- A thin hollow shaft brings a robot joint's output angle back through the motor to an encoder, and shields the cables inside it from the spinning rotor.
- Datum: its foot, which stands on a lip in the output flange.
- Flange bore: 28 mm, from 0 to 9 mm.
- Rotor bore: 30 mm. It turns round this shaft at up to 2,500 rpm.
- A seal for a 28 mm shaft spins with the rotor, between 43 and 50 mm; a plain bush of 28 mm bore does so between 134.5 and 149.5 mm.
- Encoder ring: bore 27 mm, 3 mm thick, underside at 155.1 mm, on a shim of nominally 0.5 mm. It has a tongue 3 mm wide that must fix its angle.
- Cables need a 24 mm bore.
- Torque: friction only.
- 200 a year, two per robot.

Between the cables' 24 mm and the flange's 28 mm only a 2 mm wall is left. With friction as its only load, that is enough, and drawn 304 tube comes close to it.

The surface matters more. The seal's lip rubs at π x 0.028 x 2,500 / 60 = 3.7 m/s, so the outside is ground centreless to 27.95 mm up to the encoder's seat. Stainless steel keeps that track free of rust. The same 0.05 mm is the gap for the adhesive in the flange.

Bare 304 is too soft for that track, though: it stays well below the usual 45 HRC and can't be hardened by heat treatment, so the lip would wear a groove in it. The outside therefore carries hard chrome, 0.05 mm thick when finished: it is first ground to 27.85 mm, then plated, and ground again to the same 27.95 mm. Bore, notch and the encoder's seat are masked in the bath, so that the ring still fits.

At 154.6 mm the shaft steps down to 26.96 mm. The shim lies on this shoulder and the encoder ring on the shim, so the reading gap can be set at assembly. A notch 3 mm wide, cut through one side of the wall, takes the ring's tongue and holds its angle.

The shaft ends at 159.1 mm, 1 mm past the ring. Both ends are chamfered inside and out, for the cables and the seal.

The seal comes on over the encoder's end, however, and there its bare lip would have to pass the notch and climb the shoulder, where a sharp step of 0.5 mm could cut it. So the shoulder's outer edge has a radius of 0.1 mm, which still leaves the shim a flat of (27.75 - 26.96) / 2 = 0.4 mm. At assembly a sleeve, 27 mm inside and 27.9 mm outside, covers seat and notch until the seal is past them, and leaves the lip only (27.95 - 27.9) / 2 = 0.025 mm to climb; it then comes off at the encoder's end. Beyond the shaft's end it closes to a smooth nose that tapers down to 25 mm, since the free lip is at least about 1 mm narrower than the shaft and would catch on an open end.

The model, in CadQuery:

```python
"""Large output shaft. Its foot, the brief's datum, lies at z = -38, and z runs toward the encoder."""

import cadquery as cq

SLIP = 0.04  # comes off a shaft that slides into its bore
BOND = 0.05  # comes off a shaft that is bonded, and off the tubes' ends

SEAM_GAP = 0.5  # between a reducer's flange and the mouth that turns against it
BOARD_T = 1.6
READ_HEAD = (5, 6, 1.6)  # radial, along the track, thick
READ_GAP = 0.4
RING_T = 3
BEARING_W = 7
SHIM = (0.5, 2)  # under each encoder ring: the usual thickness, and the width
KEY_W = 3  # the output shaft's notch, and the encoder ring's tongue
SHAFT_STOP, EDGE = 1, 0.3  # the lip that the output shaft stands on, and the chamfers at both ends of the shaft
SHOULDER_R = 0.1  # on the outer edge of the encoder ring's shoulder, which the seal's lip passes at assembly

# z runs from the housing's end face toward the cap; the output lies below 0
socket_depth = 24.5
post_l = 25
# strain wave reducer with its crossed roller bearing
case_l = 26
flange_t = 14
nose = 29
# motor
winding_l = 34
# shafts
snap = (1.5, 2.3)  # rings that hold the front bearing: thickness, width
seal = (50, 5)  # outside, width
tube = (28, 2)  # outside, wall
# brake
rear_lip = 4

disc_t = flange_t + SEAM_GAP + socket_depth - nose
front_z = case_l + seal[1] + 1 + snap[0]
winding_z = front_z + BEARING_W + 1
rear_z = winding_z + winding_l + 2
deck_z = rear_z + BEARING_W + rear_lip
board_z = deck_z + post_l
output_ring_z = board_z + BOARD_T + READ_HEAD[2] + READ_GAP
ring_seat = (tube[0] - 1, output_ring_z - SHIM[0])  # on the output shaft: its diameter, and its shoulder
tube_top = output_ring_z + RING_T + 1
tube_foot = SHAFT_STOP - nose - disc_t

outer, inner = (tube[0] - BOND) / 2, tube[0] / 2 - tube[1]
seat, shoulder = (ring_seat[0] - SLIP) / 2, ring_seat[1]

# finished size: the outside includes 0.05 of hard chrome
shaft = (
    cq.Workplane("XY", origin=(0, 0, tube_foot))
    .circle(outer)
    .circle(inner)
    .extrude(shoulder - tube_foot)
    .faces(">Z")
    .workplane()
    .circle(seat)
    .circle(inner)
    .extrude(tube_top - shoulder)
)
shaft = shaft.faces("<Z or >Z").edges().chamfer(EDGE)

notch = cq.Workplane("XY", origin=(0, 0, shoulder)).box(tube[0], KEY_W, 2 * RING_T, centered=(False, True, False))
shaft = shaft.cut(notch)

# the shoulder lies next below the end face
shaft = shaft.faces("|Z").faces(">Z[-2]").edges(cq.selectors.RadiusNthSelector(-1)).fillet(SHOULDER_R)

result = shaft
```
